A grooved cam turns two shafts of a switch, each through a crank like this: 200 a year.

- The shaft is 14 mm square, ground, its edges chamfered by 0.5 mm, and ends flush with the crank. The crank must sit on it without play.
- It carries a hardened pin, 8 mm across and 26 long, whose roller runs in the cam's groove. The pin's axis is 20 mm from the shaft's, turned 5° from the square to the shaft's sides.
- Between the cam's face and a fixed plate there is 16.5 mm.
- The roller's middle is about 6 mm from the crank's face. If the contacts jam, the motor presses on it with up to 7.5 kN.
- On the second shaft everything is mirrored.

What decides the thickness is the pin, which sticks out on one side and tries to tilt in its hole. With 15 mm of seat, 7.5 kN at the roller gives a peak pressure of about 400 MPa at the hole's mouth. An 8 mm crank would see well over twice that. So I use nearly all of the 16.5 mm and make it of 42CrMo4.

The outline is a plain link: a hub of 15 mm radius round the square, and a boss of 9 mm radius round the pin. That leaves 5 mm of steel round the pin, and 9 mm between the two holes.

Outline and pin hole are milled and reamed, and the square is broached 0.03 mm under size for a press fit. The pin hole, 7.98 mm, is also a press fit. It goes right through, so the pin can enter from either face, and the mirrored shaft takes the same part turned over.

The part in OpenSCAD (millimetres):

```openscad
// Cam crank.

$fn = 96;

TIGHT = 0.02;
SHAFT = 14;
SQUARE_R = 0.6;
CRANK_T = 15;
HUB_R = 14;
BOSS_R = 9;
CRANK_R = 20;
CRANK_LEAD = 5;
CRANK_PIN = 8;
eps = 0.01;

function polar(r, angle) = [r * cos(angle), r * sin(angle)];

// The outline of a lever from a hub at the origin to a boss at end.
module link(r0, r1, end) {
    hull() {
        circle(r0);
        translate(end) circle(r1);
    }
}

// Broached, for the 14 mm square shafts.
module square_hole() {
    square_size = SHAFT - 0.03;
    offset(r = SQUARE_R)
        square(square_size - 2 * SQUARE_R, center = true);
}

CRANK_AT = polar(CRANK_R, CRANK_LEAD);

difference() {
    linear_extrude(CRANK_T, center = true)
        link(HUB_R + 1, BOSS_R, CRANK_AT);
    linear_extrude(CRANK_T + 2 * eps, center = true) {
        square_hole();
        translate(CRANK_AT) circle(d = CRANK_PIN - TIGHT);
    }
}
```
